The left arm of our hip exoskeleton needs its inner wall. It closes arm and drive toward the body and carries the belt. Sweat and rain reach it. Yearly need: 120.

Datum: hip axis and the wall's body side. Positions are (forward, up) along the arm; depth is outward.

- Arm: 66 high, centred 72 up, from 6 forward, turning 90 degrees round the back from 78 behind, at 60 mm radius, and ending 12 past the bend.
- Arm shell: M3 screws at (-54, 95), and round the bend at 15 degrees, 51 up, and 78 degrees, 51 and 93 up.
- Hanger plate at depth 13: M3 at (-49.4, 11.1), (4.8, 50.4), (-58.4, 42.9) and (-41.6, 1.9).
- Belt: a 2.5 mm stack with 6.3 mm holes at (-66, 95), (-62, 50) and (-50, 26). It may pass on 15 N m about the hip axis.
- Drive, leaning back 36 degrees: cover 82 x 134, its middle 25 up, with a collar 98 across round the hip axis where the lever swings; nose 60 across; sensor plate 64 across, within the wall, with a tongue 19 wide that reaches 50 up the drive.
- Output lever: 30 wide, outer face at depth 6.5 as far as 50 from the hip axis, where its hinge rises to depth 19, swinging 5 to 140 degrees forward from the arm's own downward line. Clothes must stay out.

The belt's pull and the lever's sweep shape this wall. It is sintered in PA12, because bosses, steps and studs on both faces come in one piece without a mould.

The wall is 2 mm thick. Three 6 mm studs stand 2.5 mm toward the body and fill the belt's stack, so the belt bears on them and not on screw threads. If 15 N m falls on the studs alone, the worst one takes about 220 N, or 12 MPa of shear over its hollow section. The belt's stiffener bears 1.75 mm out from the wall, so the stud also bends, with 20 MPa at its root. Sintered PA12 breaks at about 45 MPa. M3 inserts sit behind them. A rib 4 mm wide leads from the two lower studs to a boss that is screwed to the hanger.

Over the lever the wall steps outward. It is 1.7 mm thick there, and its underside is at 7.3, which leaves 0.8 mm above the lever, and there is 1 mm beside it at both ends of the swing. This step closes the drive from below.

Bosses reach out to the hanger at depth 13, with their screw heads sunk. The shell's screws are countersunk, so nothing hard stands toward the wearer there.

The part in build123d (millimetres):

```python
"""Arm liner left. It is drawn as a right one, with x forward, and mirrored at the end: in the result forward is -x, y is up and z outward."""

import functools
import math
from build123d import *

FLEXION_RANGE = (-25, 110)
FRAME_PITCH = 22  # the frame falls toward the front
DRIVE_LEAN = 14  # the top of each drive leans back
LEVER_LEAD = 8  # lever and link stand ahead of the thigh
MID_SWING = sum(FLEXION_RANGE) / 2 + LEVER_LEAD
AXIS = [(0, 0)]
WALL = 2
SEAM = 0.3  # gap between sintered pieces
CLEAR = {2: 2.2, 2.5: 2.9, 3: 3.4, 4: 4.5}  # clearance holes
SUNK = 2.24  # head of an ISO 10642 screw, in diameters
INSERT_D, INSERT_L, INSERT_HOLE = 4, 4, 6  # M3 heat-set insert
BOSS_D = 7.6
LIP_Z = 2.2
NOSE_D, NOSE_Z = 60, 17
FINGER_Y = (-15, 50)
SENSOR_D = 64
SENSOR_TONGUE = 19
LEVER_W = 30
HINGE_R = 56
KNUCKLE = 12
PAD_T = 5
CLOTH_T = 1
LINING_T = 0.5
COVER_W = 82
COVER_Y = (-42, 92)
COVER_CORNER = 26
COVER_L, COVER_MID = COVER_Y[1] - COVER_Y[0], sum(COVER_Y) / 2
COVER_SCREWS = ((-33.5, 38), (33.5, 38))
COLLAR_R = HINGE_R - KNUCKLE / 2 - 1
LEVER_PLAY, APRON_Z = 1, (7.3, 9)  # the liner steps over the lever and closes the cover from below
HANGER_T = 4
HANGER_Z = NOSE_Z - HANGER_T
LINER_SCREWS = ((-22, 69), (-32.5, 26))
ARM_Y = 72
ARM_H = 66
ARM_EDGE = 11
ARM_BEND_X, ARM_BEND_R, ARM_TAIL = -78, 60, 12  # where it turns round the back, its radius on the body's side, and the straight behind
ARM_NOSE_X, ARM_NOSE_R = 6, 50
ARM_SCREW = (-54, 95)
ARM_BEND_SCREWS = ((15, -21), (78, -21), (78, 21))  # degrees round the bend, height
BELT_SCREWS, BELT_STUD_D = ((-66, 95), (-62, 50), (-50, 26)), 6  # studs round the screws bear in the belt's stiffener
STIFFENER_T = 1.5  # sewn under the cover and pressed into the foam, it spreads the frame's load over the wing
HEM_T = 0.5
BELT_LAYERS = {"hem": (-HEM_T, HEM_T), "cover": (0, CLOTH_T), "stiffener": (CLOTH_T, STIFFENER_T), "foam": (CLOTH_T, PAD_T), "lining": (CLOTH_T + PAD_T, LINING_T)}  # depth under the outside, thickness
BELT_GRIP = sum(BELT_LAYERS["stiffener"])


def polar(r, angle):
    return r * math.cos(math.radians(angle)), r * math.sin(math.radians(angle))


def turned(angle, x, y, *rest):
    """The point x, y turned about the origin."""
    c, s = polar(1, angle)
    return (x * c - y * s, x * s + y * c, *rest)


def outline(corners, plane=Plane.XY):
    """A sketch through corners (x, y) or (x, y, radius)."""
    clockwise = sum(a[0] * b[1] - a[1] * b[0] for a, b in zip(corners, [*corners[1:], corners[0]])) < 0
    with BuildSketch() as sketch:
        Polygon(*[c[:2] for c in (corners[::-1] if clockwise else corners)], align=None)
        for x, y, radius in (c for c in corners if len(c) == 3):
            fillet(sketch.vertices().sort_by_distance((x, y, 0))[0], radius)
    return plane * sketch.sketch


def rounded(width, height, corner, at=(0, 0, 0)):
    with BuildSketch() as sketch:
        RectangleRounded(width, height, corner)
    return Pos(at) * sketch.sketch


def posts(points, d, z0, z1, mode=Mode.ADD):
    with Locations(*[(x, y, (z0 + z1) / 2) for x, y in points]):
        Cylinder(d / 2, abs(z1 - z0), mode=mode)


def holes(points, d, z0, z1):
    posts(points, d, z0, z1, Mode.SUBTRACT)


def about(middle, size):
    return middle - size / 2, middle + size / 2


def countersinks(places, d, depth):
    with Locations(*places):
        CounterSinkHole(CLEAR[d] / 2, SUNK * d / 2, depth, counter_sink_angle=90)


SWING = FLEXION_RANGE[1] - FLEXION_RANGE[0]
GEAR_TURN = MID_SWING - DRIVE_LEAN  # the middle of the lever's swing, forward from the drive's own downward line


def swept_by_lever(play, z):
    """What the lever's arm sweeps, about -y."""
    half, far = LEVER_W / 2 + play, 80
    return outline([(0, 0), turned(SWING / 2, half, 0), turned(SWING / 2, half, -far), (0, -2 * far), turned(-SWING / 2, -half, -far), turned(-SWING / 2, -half, 0)], Plane.XY.offset(z))


ARM_TO_DRIVE = Rot(0, 0, FRAME_PITCH + DRIVE_LEAN)


def sensor_plan(play=0):
    with BuildSketch() as plan:
        Circle(SENSOR_D / 2 + play)
        Rectangle(SENSOR_TONGUE + 2 * play, FINGER_Y[1] + play, align=(Align.CENTER, Align.MIN))
        fillet([v for v in plan.vertices() if 1 < v.Y < FINGER_Y[1] - 1], 5 - play)
    return plan.sketch


def cover_plan(inset):
    return rounded(COVER_W - 2 * inset, COVER_L - 2 * inset, COVER_CORNER - inset, (0, COVER_MID, 0))


def lever_way(more=0):
    return Rot(0, 0, GEAR_TURN) * swept_by_lever(LEVER_PLAY + more, 0)


BEND_AXIS = Axis((ARM_BEND_X, 0, -ARM_BEND_R), (0, -1, 0))


def round_bend(angle, y=0):
    """A place on the liner's body side, that far round the bend; z points outward."""
    return Pos(ARM_BEND_X, y, -ARM_BEND_R) * Rot(0, -angle, 0) * Pos(0, 0, ARM_BEND_R)


ARM_SCREWS = [Pos(*ARM_SCREW), *[round_bend(angle, ARM_Y + y) for angle, y in ARM_BEND_SCREWS]]


@functools.cache
def arm_body(inset, low, high):
    """The band of the arm, inset from its skin, between two heights over the liner's body side."""
    bottom, top = about(ARM_Y, ARM_H - 2 * inset)
    nose = ARM_NOSE_X - 6 * inset
    with BuildPart() as band:
        extrude(outline([(ARM_BEND_X, bottom), (nose, bottom, ARM_EDGE + 2), (nose, top, ARM_NOSE_R - 5 * inset), (ARM_BEND_X, top)], Plane.XY.offset(low)), high - low)
        if high > ARM_EDGE:
            fillet(band.edges().group_by(Axis.Z)[-1].sort_by(Axis.X)[1:], ARM_EDGE - inset)
        section = band.faces().sort_by(Axis.X)[0]
        revolve(section, BEND_AXIS, 90)
        extrude(section.rotate(BEND_AXIS, 90), ARM_TAIL - inset, dir=(0, 0, -1))
    return band.part


@functools.cache
def arm_liner():
    with BuildPart() as floor:
        extrude(cover_plan(0), APRON_Z[1])
        posts(AXIS, 2 * COLLAR_R, 0, APRON_Z[1])
        extrude(lever_way(WALL), APRON_Z[1], mode=Mode.INTERSECT)
        extrude(cover_plan(0), WALL)
        extrude(lever_way(), APRON_Z[0], mode=Mode.SUBTRACT)
        holes(AXIS, NOSE_D + SEAM, 0, APRON_Z[1])
        extrude(sensor_plan(SEAM), LIP_Z + SEAM, mode=Mode.SUBTRACT)
        posts(COVER_SCREWS + LINER_SCREWS, BOSS_D + 2, 1, HANGER_Z)
    with BuildPart() as liner:
        add([arm_body(0, 0, WALL), ARM_TO_DRIVE * floor.part])
        extrude(ARM_TO_DRIVE * sensor_plan(SEAM), WALL, mode=Mode.SUBTRACT)
        with Locations(*ARM_SCREWS):
            posts(AXIS, BOSS_D + 1, 1, 2 * WALL)
        countersinks([place * Rot(180, 0, 0) * Pos(0, 0, -0.1) for place in ARM_SCREWS], 3, 2 * WALL)
        posts(BELT_SCREWS, BOSS_D + 1, 1, INSERT_HOLE)
        posts(BELT_SCREWS, BELT_STUD_D, -BELT_GRIP, 1)
        chain = [*BELT_SCREWS[1:], turned(FRAME_PITCH + DRIVE_LEAN, *COVER_SCREWS[0])]
        with BuildSketch(Plane.XY.offset(1)):  # a rib leads the belt's pull to the hanger
            for a, b in zip(chain, chain[1:]):
                SlotCenterPoint((Vector(a) + Vector(b)) / 2, b, 2 * WALL)
        extrude(amount=INSERT_HOLE - 1)
        holes(BELT_SCREWS, CLEAR[3], -BELT_GRIP, INSERT_HOLE)
        holes(BELT_SCREWS, INSERT_D, INSERT_HOLE - INSERT_L - 1, INSERT_HOLE)
        with Locations(ARM_TO_DRIVE):
            holes(COVER_SCREWS + LINER_SCREWS, 6.4, 0, HANGER_Z - WALL)
            holes(COVER_SCREWS + LINER_SCREWS, CLEAR[3], 0, HANGER_Z)
    return liner.part


piece = arm_liner()

with BuildPart() as other:
    add(piece)
    mirror(about=Plane.YZ, mode=Mode.REPLACE)

result = other.part
```
